An air filter is sealed on both faces: above against the fan housing, below on the ceiling grid's ledge. This strip is the long side of either seal.

Datum: the centre of the filter, x across, y along; mm.
- The frame is 570 x 1170, with flat faces reaching 21 in from its edge.
- At each end the strip meets a cross strip, 12 wide and centred on y ±573. The cross strip's outer half ends at x 278 and its inner half at x 272. The joint must not leak.
- Above, clamps close the gap to 3.3.
- Below, only the unit's 278 N presses on the ring, 3.4 m long. Hooks 1.2 thick under the frame must stay clear of the ledge.

It seals up to 400 Pa. Clean air passes it: no silicone and no loose particles. It stays on the frame. Order quantity: 8,000 a year.

The unit's own weight has to close the lower seal, so the strip is soft and narrow: skinned polyurethane foam, 12 mm wide and 5 mm thick. On a 3.4 m ring, 278 N gives 278 / (3.4 x 0.012) = 6,800 Pa, which should squeeze this foam by about a third. At 20 mm wide the pressure would be only 4,100 Pa.

- Squeezed by a third, it is 3.3 mm thick. That matches the clamped gap above and keeps the 1.2 mm hooks about 2 mm off the ledge.
- The contact pressure is some 17 times the 400 Pa it has to hold back.
- The outer half is 1158 mm long and the inner half 1146 mm. The 6 mm step at each end fits the cross strip's. Air would have to turn twice through the glued joint.

A steel-rule die cuts them from sheet. An adhesive back holds them on the frame; shedding from the cut edges is to be tested.

The part in CadQuery (millimetres):

```python
"""Side gasket, drawn along x about its own middle: outer half towards +y, adhesive face at z = 0.

On the filter it lies along y, its middle at x = 278 or -278."""

import cadquery as cq

FILTER_L = 1170
GASKET_W, GASKET_T, GASKET_INSET = 12, 5, 1  # soft foam: the unit's weight, 7 kPa on it, squeezes it by a third
CLAMP_HOOK = 5
GASKET_Y = (FILTER_L - GASKET_W) / 2 - GASKET_INSET - CLAMP_HOOK
outer = 2 * GASKET_Y + GASKET_W
inner = 2 * GASKET_Y

strip = (
    cq.Workplane("XY")
    .polyline([
        (-outer / 2, 0),
        (-inner / 2, 0),
        (-inner / 2, -GASKET_W / 2),
        (inner / 2, -GASKET_W / 2),
        (inner / 2, 0),
        (outer / 2, 0),
        (outer / 2, GASKET_W / 2),
        (-outer / 2, GASKET_W / 2),
    ])
    .close()
    .extrude(GASKET_T)
)

result = strip
```
